Design the middle housing of a fanless servo motor, 8,000 a year. It holds the stator, takes its torque of 24.3 N m and carries about 230 W of heat away, reaching 110 °C. From its front face, the steel stator stack starts at 31 mm; it is 51 mm long, 133.22 mm across and goes in from the rear. End housings close the shell at 0 and 116 mm, with spigots 6 mm long, 131.96 mm across in front and 132.96 behind, each with an O-ring. Their screws, eight M6 in front and eight M5 behind, stand at (±65, ±41) and (±41, ±65) from the axis, and each end has a 3 mm dowel at (23.5, -68). The front housing is 143.5 mm square. Mounting bolts at (±58.3, ±58.3), with washers 20 mm across, must be reachable from behind.

One section serves the whole length, so the shell is sawn from a 6063-T6 extrusion, which also conducts heat well.

The rear bore is 133 H7 and the shell is shrunk on hot, 0.22 mm tight. At 110 °C expansion takes 0.13 mm and the top of the tolerance 0.04, so metal still touches metal and carries both torque and heat. The front bore is 132 mm. The 0.5 mm step between them, at 31 mm, stops the stack in the right place. Both bores are cut in one chucking, so the two end housings line up.

The corners step in to 47.5 mm from the axis. That leaves 10.8 mm from each bolt's centre to the flat walls, enough for the washer. The wall round the stator is about 5 mm, and the metal left beside the corners holds the threads, 12.5 mm deep in front and 10 behind. Chamfers of 0.8 mm lead in the O-rings. Two V grooves run along each of the left and right sides.

The model, in CadQuery:

```python
"""Shell."""

import math
import cadquery as cq

FRAME = 143.5
HALF = FRAME / 2
TIE_ACROSS, TIE_OUT = 41, 65  # eight screws at each end of the shell
FRONT_TIE, REAR_TIE = (6, 12.5), (5, 10)  # thread, depth
DOWEL_AT = (23.5, -68)
DOWEL_D = 3
DOWEL_SUNK = 6
DOWEL_PILOT = (2.9, 7.5)  # drilled ahead of the reamer
PITCH = {3: 0.5, 4: 0.7, 5: 0.8, 6: 1, 10: 1.5}
TAP_DRILL = {3: 2.5, 4: 3.3, 5: 4.2, 6: 5, 10: 8.5}
FLANGE_T = 14
SHELL_END_Z = 130
SHELL_L = SHELL_END_Z - FLANGE_T
STEP, STEP_R, EDGE_R = 47.5, 10, 3  # the hollow corners clear the mounting bolts
FLUTE_FROM, FLUTE_MID, FLUTE_TO, FLUTE_DEPTH = 19, 27, 35, 5
FRONT_BORE_D, STATOR_BORE_D = 132, 133
STACK_Z = 45


def tan(degrees):
    return math.tan(math.radians(degrees))


def twofold(half):
    """The corners (x, y) of the right half, and their mirror image."""
    return [*half, *[(-x, y) for x, y in reversed(half)]]


def fourfold(quarter):
    """The corners of the first quadrant, mirrored all round."""
    upper = twofold(quarter)
    return [*upper, *[(x, -y) for x, y in reversed(upper)]]


def eightfold(eighth):
    """The same, for corners that are also mirrored about the diagonal."""
    return fourfold([*eighth, *[(y, x) for x, y in reversed(eighth)]])


TIE_SCREWS = eightfold([(TIE_OUT, TIE_ACROSS)])


def revolved(corners):
    """A half section through corners (r, z), revolved about Z."""
    return cq.Workplane("XZ").polyline(corners).close().revolve(360, (0, 0), (0, 1))


def drill_depth(d, thread):
    """How deep the full tap drill goes under a blind thread."""
    return thread + 2 * PITCH[d]


def blind_hole(d, depth):
    """What a 118 degree drill takes, from z = 0 down."""
    return revolved([(0, 0), (d / 2, 0), (d / 2, -depth), (0, -depth - d / 2 / tan(59))])


def tapped_hole(d, thread):
    return (
        cq.Workplane("XY")
        .circle(d / 2)
        .extrude(-thread)
        .union(blind_hole(TAP_DRILL[d], drill_depth(d, thread)))
    )


# x, y, radius in the first quadrant
SHELL_CORNERS = [(HALF, FLUTE_FROM, 4), (HALF - FLUTE_DEPTH - 0.7, FLUTE_MID, 4), (HALF, FLUTE_TO, 2),
                 (HALF, STEP, EDGE_R), (STEP, STEP, STEP_R), (STEP, HALF, EDGE_R)]
SHELL_CHAMFER = 0.8  # leads the O-rings in
SHELL_BORE = [(STATOR_BORE_D / 2 + SHELL_CHAMFER, SHELL_L), (STATOR_BORE_D / 2, SHELL_L - SHELL_CHAMFER), (STATOR_BORE_D / 2, STACK_Z - FLANGE_T),
              (FRONT_BORE_D / 2, STACK_Z - FLANGE_T), (FRONT_BORE_D / 2, SHELL_CHAMFER), (FRONT_BORE_D / 2 + SHELL_CHAMFER, 0)]

shell = (
    cq.Workplane("XY")
    .polyline(fourfold([(x, y) for x, y, _ in SHELL_CORNERS]))
    .close()
    .extrude(SHELL_L)
)
for x, y, radius in SHELL_CORNERS:
    shell = (
        shell.edges("|Z")
        .filter(lambda e: math.hypot(abs(e.Center().x) - x, abs(e.Center().y) - y) < 0.01)
        .fillet(radius)
    )

shell = shell.cut(revolved([(0, SHELL_L), *SHELL_BORE, (0, 0)]))

dowel_hole = (
    cq.Workplane("XY")
    .circle(DOWEL_D / 2)
    .extrude(-(DOWEL_SUNK + 0.5))
    .union(blind_hole(*DOWEL_PILOT))
)
for z, turn, thread in ((SHELL_L, 0, REAR_TIE), (0, 180, FRONT_TIE)):
    tie_hole = tapped_hole(*thread).rotate((0, 0, 0), (1, 0, 0), turn)
    for x, y in TIE_SCREWS:
        shell = shell.cut(tie_hole.translate((x, y, z)))
    shell = shell.cut(dowel_hole.rotate((0, 0, 0), (1, 0, 0), turn).translate((*DOWEL_AT, z)))

result = shell
```
